Datum: the neck's upright axis, on this part's top face; x to the robot's left, y to the rear.
- Job: bridges the robot's two shoulder brackets, and carries the bearing housing on which the head turns.
- Shoulder brackets: flat tops from x = ±116 outward, with M4 threads at x = ±127, y = ±22.
- Bearing housing: stands on top, with a 74 mm flange, a 50 mm spigot that reaches 12 mm down, and four M4 screws on a 62 mm circle.
- Neck collar: two M4 screws at x = ±45, driven from above.
- Below hang four M4 spacers for the turning drive, at (-30, ±32) and (80, ±28), screwed from above.
- Worst load: 40 N sideways on the head, 330 mm up.
- Quantity: 20 a year, indoors.

All the neighbours sit against its top or its underside, so this can be a flat plate with no bends: 280 x 80 x 4 mm of 5052-H32, laser-cut with 8 mm corners. The width leaves 3 mm round the housing's flange. The length covers the shoulder brackets' screws with 13 mm to spare.

A 40 N push on the head makes 13 N m, and half goes to each side. At the edge of the flange, 37 mm out, 4.5 N m is left on 80 x 4² / 6 = 213 mm³: 21 MPa, against about 190 at yield.

The housing drops into a 50.2 mm hole, which places it. Its screws and the collar's come from above with nothing but the plate beneath, so their M4 threads are cut in the plate itself. Screws that end in the brackets or the spacers pass through 4.5 mm holes, which take up the spread between the two shoulders.

The part in FreeCAD (millimetres):

```python
"""Neck plate."""

import math
import FreeCAD as App
import Part
from FreeCAD import Vector

PLATE_T = 4
PLATE_W = 80
NECK_PLATE_L = 280
NECK_PLATE_SCREW = (127, 22)
HOUSING_SPIGOT_D = 50
HOUSING_PCD = 62
STANDOFFS = [(-30, 32), (-30, -32), (80, 28), (80, -28)]
COLLAR_SCREW_X = 45
CLEAR = {2: 2.4, 2.2: 2.6, 2.9: 3.4, 3: 3.4, 3.5: 4, 4: 4.5, 5: 5.5, 6: 6.6, 8: 9}


def grid(across, along):
    return [(i * across / 2, j * along / 2) for i in (1, -1) for j in (1, -1)]


def circle(d, count, start=0):
    return [(d / 2 * math.cos(a), d / 2 * math.sin(a)) for a in (math.radians(start + 360 * k / count) for k in range(count))]


def holes(points, d):
    """Upright holes through a plate."""
    return [Part.makeCylinder(d / 2, PLATE_T + 2, Vector(x, y, -PLATE_T - 1)) for x, y in points]


HOUSING_SCREWS = circle(HOUSING_PCD, 4, 45)


def joint_holes():
    """What a geared joint needs of its plate."""
    return holes([(0, 0)], HOUSING_SPIGOT_D + 0.2) + holes(HOUSING_SCREWS, 4) + holes(STANDOFFS, CLEAR[4])


plate = Part.makeBox(NECK_PLATE_L, PLATE_W, PLATE_T, Vector(-NECK_PLATE_L / 2, -PLATE_W / 2, -PLATE_T))
plate = plate.makeFillet(8, [e for e in plate.Edges if abs(e.Length - PLATE_T) < 1e-6])
plate = plate.cut(
    joint_holes()
    + holes(grid(2 * NECK_PLATE_SCREW[0], 2 * NECK_PLATE_SCREW[1]), CLEAR[4])
    + holes([(s * COLLAR_SCREW_X, 0) for s in (1, -1)], 4)
)

result = plate
Part.show(result)
```
